- Holds up a removable hatch over the bottom plate of a multirotor's hub. Eight stand on a circle of 108 mm radius.
- Below: the bottom plate's inner face, with a 3.2 mm hole. An M3 screw comes up through it and enters this part by 5 or 6 mm.
- Above: the hatch's underside, 35 mm higher. A flush M2 screw enters by 4 mm.
- Four of the eight also anchor a landing leg's foot through the lower screw. With 100 N sideways on the skid, that screw pulls with up to about 650 N.
- Room: a sliding lock stem comes to within 7 mm of the post's axis, 20 mm above the bottom plate.
- Dust and damp; 1,600 a year.

A plain turned post does this. I take 5 mm bar in 6061, cut to 35 mm and tapped at both ends, M2 on top and M3 below.

The diameter sits between two limits. The M3 thread needs metal round it, and 5 mm leaves a 1 mm wall. The lock stem comes to 7 mm from the axis, and a 2.5 mm radius keeps 4.5 mm clear of it.

The 650 N pull goes from the thread straight into the post's lower face, which bears on the plate. After a 0.3 mm chamfer and the 3.2 mm hole, that face has about 7 mm², so it sees 90 MPa, well below the alloy's yield.

Both threads are 7 mm deep in 9.5 mm core holes, so neither screw bottoms and the middle stays solid. Black anodising protects it from damp.

CAD program (CadQuery, mm):

```python
"""Hatch post."""

from math import radians, tan
import cadquery as cq

M2, M2_5, M3 = 2, 2.5, 3
THREAD_PITCH = {M2: 0.4, M2_5: 0.45, M3: 0.5}
THREAD_DEEP, DRILL_DEEP = 7, 9.5  # blind holes: full thread, and core hole
HUB_GAP = 35
POST_D, POST_CHAMFER = 5, 0.3


def tapped_hole(size):
    """A blind tapped hole that goes down from z = 0, with the core drill's point."""
    core = (size - THREAD_PITCH[size]) / 2
    return (
        cq.Workplane("XZ")
        .polyline([
            (0, 0),
            (0, -DRILL_DEEP - core / tan(radians(59))),
            (core, -DRILL_DEEP),
            (core, -THREAD_DEEP),
            (size / 2, -THREAD_DEEP),
            (size / 2, 0),
        ])
        .close()
        .revolve(360, (0, 0, 0), (0, 1, 0))
    )


length = HUB_GAP
top = M2
bottom = M3

rod = (
    cq.Workplane("XY")
    .circle(POST_D / 2)
    .extrude(length)
    .edges("%CIRCLE")
    .chamfer(POST_CHAMFER)
    .cut(tapped_hole(top).translate((0, 0, length)))
    .cut(tapped_hole(bottom).rotate((0, 0, 0), (1, 0, 0), 180))
)

result = rod
```
